Please design the upper end plate of an underwater housing for 55 m (0.55 MPa), 25 a year. It closes a plastic tube and carries a glass globe.

Datum: the tube's end face, z = 0, up positive. Tube: 219.1 outside, bore 203.2 for 22 mm and 202.7 beyond, sealed by two 196.4 x 3.53 O-rings. Globe: flange 168 x 7, underside at z = 17.5, standing on a rubber pad 132/146 x 1.5 that carries 10.9 kN; outside the pad a 151.99 x 3.53 ring seals. Clamps lie at z = 25, with M5 screws on a 184 circle at 30, 75, 105, 150, 195, 225, 270, 315 and 345 degrees. Two 38 mm wide straps lie at x = ±114.5, each with two M5 screws 25 apart at z = 12.5.

A camera needs 125 mm clear on the axis. Screw heads below reach z = -34. Technicians must be able to lever the plate off.

The sea pushes the glass down at a radius of about 70 mm while the tube holds the plate at 105 mm, so the plate wants to dish. Depth resists that best. I take cast acrylic, 25 mm above the tube, a 20 mm spigot and a 12 mm skirt below it: 57 mm in all, from 60 mm sheet. I estimate the hoop stress at 5 MPa, to be proved under pressure.

It is turned, then milled and drilled, and annealed before and after so that the cuts don't craze.

The bore is 128 mm. The globe's recess is 169 mm wide and 0.6 mm deeper than the glass's underside, so the glass never stands on acrylic. The pad sits in its own groove, 0.9 mm below the recess's floor and 1.5 mm below the glass. The face ring has 2.8 mm of height, as do the two spigot rings, a squeeze of 21%.

Flats at ±114.5 on the 248 mm disc seat the straps, and a notch 16 mm wide and 2.5 mm deep behind each takes a blade.

CAD program (build123d, mm):

```python
"""Top plate."""

import math
from build123d import *

BASE_T = 22
CORNER_R = 10
EDGE_R = 3
FLAT_X = 114.5  # the straps lie on these faces of both plates
TUBE_L = 147
TUBE_BORE = 203.2
LEAD_L, LEAD_R = 2.2, 0.8  # 20 degree lead-in for the O-rings
SPIGOT_D, SPIGOT_L = 203, 20
GLAND, GROOVE_W, GROOVE_AT = 2.8, 4.8, (3.5, 11)
TOP_D, TOP_T = 248, 25
OPENING_D = 128  # passes over the camera and its plugs
SKIRT_D, SKIRT_L = 198, 12  # the top plate reaches this far past its spigot, which keeps it under 5 MPa at 55 m
FLANGE_D, FLANGE_T, FLANGE_PLAY = 168, 7, 1
SHIM_T = 0.5
FACE_RING = (151.99, 3.53)  # AS568-258 in 50 Shore A, which loads the clamps with 0.6 kN
SEAT_PAD_BORE, SEAT_PAD_D, SEAT_PAD_T, SEAT_PAD_ROOM = 132, 146, 1.5, 0.5  # under the globe's neck; 55 m of water press it with 3.6 MPa
SEAT_GAP = 0.6  # the glass stands clear of the acrylic, even when the plate has dished and crept
CLAMP_PCD, CLAMP_SEGMENTS, CLAMP_SCREWS = 184, (-90, 30, 150), (-45, 0, 45)
STRAP_PITCH = 25
PRY_W, PRY_DEPTH, PRY_X, PRY_R = 16, 2.5, 104.5, 4.5  # behind each strap a blade gets under both ends of the tube
M5_DEPTH = 19
Z_TOP_PLATE = BASE_T + TUBE_L
RECESS_DEPTH = FLANGE_T + SHIM_T
STRAP_ZS = (BASE_T / 2, Z_TOP_PLATE + TOP_T / 2)
DOWN = (Align.CENTER, Align.CENTER, Align.MAX)


def polar(r, degrees):
    return r * math.cos(math.radians(degrees)), r * math.sin(math.radians(degrees))


def half_section(points):
    """Half the section of a round piece, from (radius, z) corners."""
    with BuildSketch(Plane.XZ) as section:
        Polygon(*points, align=None)
    return section.sketch


def spigot_profile():
    """The spigot of both plates from its shoulder out, with two O-ring grooves."""
    r, root = SPIGOT_D / 2, TUBE_BORE / 2 - GLAND
    points = [(r, 0)]
    for z in GROOVE_AT:
        points += [(r, z), (root, z), (root, z + GROOVE_W), (r, z + GROOVE_W)]
    return points + [(r, SPIGOT_L - LEAD_L), (r - LEAD_R, SPIGOT_L)]


def strap_holes(z):
    """Two tapped holes in each flat."""
    for side in (1, -1):
        with Locations(Plane((side * FLAT_X, 0, z), x_dir=(0, 1, 0), z_dir=(side, 0, 0))):
            with GridLocations(STRAP_PITCH, 0, 2, 1):
                Cylinder(2.5, M5_DEPTH, align=DOWN, mode=Mode.SUBTRACT)


def pry_notches():
    with BuildSketch() as notches:
        with PolarLocations(PRY_X, 2):
            RectangleRounded(2 * PRY_W, PRY_W, PRY_R, align=(Align.MIN, Align.CENTER))
    return notches.sketch


def top_outline():
    with BuildSketch() as outline:
        Circle(TOP_D / 2)
        Rectangle(2 * FLAT_X, 2 * TOP_D, mode=Mode.INTERSECT)
        fillet(outline.vertices().filter_by(lambda v: abs(abs(v.X) - FLAT_X) < 0.01), CORNER_R)
    return outline.sketch


def seat_grooves():
    """Bore, outside diameter and depth under the glass of the grooves for pad and O-ring. The sea presses the ring on its groove's inner wall."""
    return (SEAT_PAD_BORE - 2 * SEAT_PAD_ROOM, SEAT_PAD_D + 2 * SEAT_PAD_ROOM, SEAT_PAD_T), (FACE_RING[0], FACE_RING[0] + 2 * GROOVE_W, GLAND)


def skirt_profile():
    """The top plate's skirt, from the end of its spigot."""
    r, end = SKIRT_D / 2, SPIGOT_L + SKIRT_L
    return [(r, SPIGOT_L), (r, end - 1), (r - 1, end)]


glass = TOP_T - RECESS_DEPTH
with BuildPart() as plate:
    extrude(top_outline(), TOP_T)
    fillet(plate.edges().group_by(Axis.Z)[0] + plate.edges().group_by(Axis.Z)[-1], EDGE_R)
    revolve(half_section([(r, -z) for r, z in [(0, 0), *spigot_profile(), *skirt_profile(), (0, SPIGOT_L + SKIRT_L)]]), Axis.Z)
    with Locations((0, 0, TOP_T)):
        CounterBoreHole(OPENING_D / 2, (FLANGE_D + FLANGE_PLAY) / 2, RECESS_DEPTH + SEAT_GAP)
        with Locations([polar(CLAMP_PCD / 2, a + b) for a in CLAMP_SEGMENTS for b in CLAMP_SCREWS]):
            Cylinder(2.5, M5_DEPTH, align=DOWN, mode=Mode.SUBTRACT)
    for bore, outside, depth in seat_grooves():
        with BuildSketch(Plane.XY.offset(glass)):
            Circle(outside / 2)
            Circle(bore / 2, mode=Mode.SUBTRACT)
        extrude(amount=-depth, mode=Mode.SUBTRACT)
    extrude(pry_notches(), PRY_DEPTH, mode=Mode.SUBTRACT)
    strap_holes(STRAP_ZS[1] - Z_TOP_PLATE)

result = plate.part
```
